This piece grips a toothed belt and ties it to a moving carriage. The belt is 15 mm wide with 3 mm pitch. It is 1.18 mm thick between the teeth, and the teeth stand 1.15 mm higher. It must hold 125 N without slipping, at every reversal.

The belt's smooth back lies on a bar 37 long and 22 high, with two M3 threads 6 mm either side of the middle and 3 mm below its top edge. The belt's upper edge runs 6.2 to 7.2 mm below that same edge. Your piece comes from the toothed side, inside the belt loop, where 15 mm is free before the returning run.

Dry room, some flux fume. Quantity: 600 a year.

To hold 125 N without slip, the jaw engages the teeth instead of relying on friction. Twelve grooves at 3 mm pitch fill the 37 mm length, so each tooth carries 125 / 12 = 10.4 N.

The jaw is a 37 × 22 × 6 mm piece of 6061-T6 flat bar, sawn, milled, drilled and anodised. A land along its top edge seats on the bar. Below it a relief 1.03 mm deep takes the belt, which is 1.18 mm thick there, so closing the screws squeezes it by 0.15 mm and no more. The relief begins 5.8 mm below the top, just above the highest belt position.

The grooves are 2 mm wide and go 1.3 mm deeper than the relief, enough for the 1.15 mm teeth. They run out at the lower edge, so the cutter leaves no closed end there. Two 3.4 mm holes in the land pass the M3 screws above the belt. At 6 mm thick, the jaw leaves ample room for their heads inside the loop.

The model, in CadQuery:

```python
"""Clamp jaw."""

import cadquery as cq

CLEAR = {2: 2.4, 3: 3.4, 4: 4.5, 5: 5.5, 6: 6.6, 8: 9}  # ISO 273, medium


def pair(half, middle=0):
    return [middle - half, middle + half]


def row(count, pitch, middle=0):
    return [middle + pitch * (k - (count - 1) / 2) for k in range(count)]


HTD3_PITCH, HTD3_BACK, HTD3_LAND = 3, 0.8, 0.38
CLAMP_L = 37
CLAMP_H = 22
CLAMP_JAW_SCREWS = pair(6)
CLAMP_JAW_DROP = 3
JAW_T = 6
JAW_FACE = HTD3_BACK + HTD3_LAND - 0.15  # squeezes the belt between its teeth
JAW_GROOVES, JAW_GROOVE_W, JAW_GROOVE_DEEP, JAW_STEP = row(12, HTD3_PITCH), 2, 1.3, 5.8
JAW_GROOVE_Z = (-CLAMP_H - 2, -JAW_STEP - 0.6)

# The XZ workplane faces -y, so negative depths go into the jaw
jaw = cq.Workplane("XZ").moveTo(0, -CLAMP_H / 2).rect(CLAMP_L, CLAMP_H).extrude(-JAW_T)

# Room for the belt.
jaw = (
    jaw.moveTo(0, -(CLAMP_H + JAW_STEP) / 2)
    .rect(CLAMP_L, CLAMP_H - JAW_STEP)
    .cutBlind(-JAW_FACE)
)

# Grooves for the belt's teeth, open at the bottom
jaw = (
    jaw.pushPoints([(x, sum(JAW_GROOVE_Z) / 2) for x in JAW_GROOVES])
    .slot2D(JAW_GROOVE_Z[1] - JAW_GROOVE_Z[0] + JAW_GROOVE_W, JAW_GROOVE_W, 90)
    .cutBlind(-(JAW_FACE + JAW_GROOVE_DEEP))
)

# Screw holes
jaw = (
    jaw.pushPoints([(x, -CLAMP_JAW_DROP) for x in CLAMP_JAW_SCREWS])
    .circle(CLEAR[3] / 2)
    .cutBlind(-JAW_T)
)

result = jaw
```
